A crate guide runs above a roller track, and two posts hold it up. That makes 40 posts a year.

Datum: the roller spindles' line, at the inner face of the track's side rail. The rail is 6 mm thick and its top edge is 22 mm up. It has 9 mm holes for two M8 screws, put in from outside, at 3 mm up and 25 mm down. The guide is a 30 mm high bar with its centre 170 mm up. Its back is 10 mm inward from the rail's face, and the post must carry it.

The post stands midway between two rollers, 60 mm across and 100 mm apart, whose ends come within 8 mm of the rail. Crates press the guide toward the rail, usually with 50 N. Allow 200 N on one post for a shove.

Between the guide's back and the rail there are exactly 10 mm, so a 10 mm flat fills the gap and needs no packing. The rollers leave 40 mm between them. I take 30 mm of width and keep 5 mm clear on each side.

The post is sawn from mild steel, 220 mm long, from 40 mm below the spindle line to 180 mm above. It ends 5 mm below the guide's top edge, which leaves a ledge for the weld.

A shove leans the post on the rail's top edge, 148 mm below the guide's centre. There 200 N × 148 mm = 30 N m gives 59 MPa, and the guide moves by about 0.5 mm.

The two M8 threads go right through the 10 mm, so screws from outside hold it without nuts among the rollers. They are drilled in a jig. The post is painted after welding.

CAD program (CadQuery, mm):

```python
"""Guide post, lying along X.

X = 0 is its lower end, 40 below the spindle line; +X is up and +Z faces the rail.
STAND_BOLT_Z and GUIDE_POST_Z are heights above the floor, where the spindle line is at 345.
"""

import cadquery as cq

STAND_BOLT_Z = (320, 348)
GUIDE_POST = {"w": 30, "h": 10}  # w along Y, h along Z
GUIDE_POST_Z = (305, 525)

result = (
    cq.Workplane("XY")
    .box(GUIDE_POST_Z[1] - GUIDE_POST_Z[0], GUIDE_POST["w"], GUIDE_POST["h"], centered=(False, True, True))
    .faces(">Z")
    .workplane(origin=(0, 0, 0))
    .pushPoints([(z - GUIDE_POST_Z[0], 0) for z in STAND_BOLT_Z])
    .hole(8)  # tapped M8
)
```
